- One goes at each side of a track wheel, between the wheel's bearing and the flange of the beam that holds it.
- Bearing: 6204, 20 mm bore, 14 mm wide, inner ring 28.6 mm outside, flush with the wheel's face.
- Wheel 72 mm wide; the beam's flanges are 108 mm apart inside, with 16.5 mm holes.
- Axle: M16 bolt, tightened to 30 kN.
- The wheel is lifted between the flanges with both of these already in place, and they must not fall out.
- Mud and water outside the bearing.
- 4,000 a year.

The bearing's bore is 20 mm and the axle is 16, so this piece has to fill the difference as well as the gap. I turn it in one setting from free-cutting bar.

A spigot of 19.95 mm plugs 10 mm into the bearing. It centres the ring on the axle and holds the spacer there while the wheel is lifted in. The spigot ends 4 mm short of the bearing's far side, so it can't foul what lies between the bearings.

The gap is (108 - 72) / 2 = 18 mm. The body is 17.75, so the stack has 0.5 mm of play until the bolt draws the flanges in. A 1 mm chamfer on the outer end leads it past the flange's edge.

The body is 28 mm across and bears only on the inner ring. Its shoulder has 302 mm², so 30 kN gives about 100 MPa.

The part in build123d (millimetres):

```python
"""Axle spacer."""

from build123d import *

PLATE = 4
WHEEL_W = 72
BEARING_BORE = 20
BEAM_W = 116
BEAM_IN = BEAM_W - 2 * PLATE
AXLE_HOLE = 16.5
SPACER_D = 28
SPIGOT_D = BEARING_BORE - 0.05
SPIGOT_L = 10
SPACER_CHAMFER = 0.5
END_PLAY = 0.25  # at each end of a wheel's stack, until the axle bolt is tightened
AXLE_SPACER_L = (BEAM_IN - WHEEL_W) / 2 - END_PLAY


def outline(points, r=0):
    """A polygon with its corners rounded."""
    clockwise = sum(a[0] * b[1] - a[1] * b[0] for a, b in zip(points, points[1:] + points[:1])) < 0
    with BuildSketch(mode=Mode.PRIVATE) as sketch:
        Polygon(*(points[::-1] if clockwise else points), align=None)
        if r:
            fillet(sketch.vertices(), r)
    return sketch.sketch


def turned(profile, mode=Mode.ADD):
    """Revolves (radius, z) corners about z."""
    revolve(Plane.XZ * outline(profile), Axis.Z, mode=mode)


length = AXLE_SPACER_L

bore, r, spigot, c = AXLE_HOLE / 2, SPACER_D / 2, SPIGOT_D / 2, SPACER_CHAMFER
with BuildPart() as part:
    turned([(bore, -SPIGOT_L), (spigot - c, -SPIGOT_L), (spigot, c - SPIGOT_L), (spigot, 0), (r, 0), (r, length - 2 * c), (r - 2 * c, length), (bore, length)])

result = part.part
```
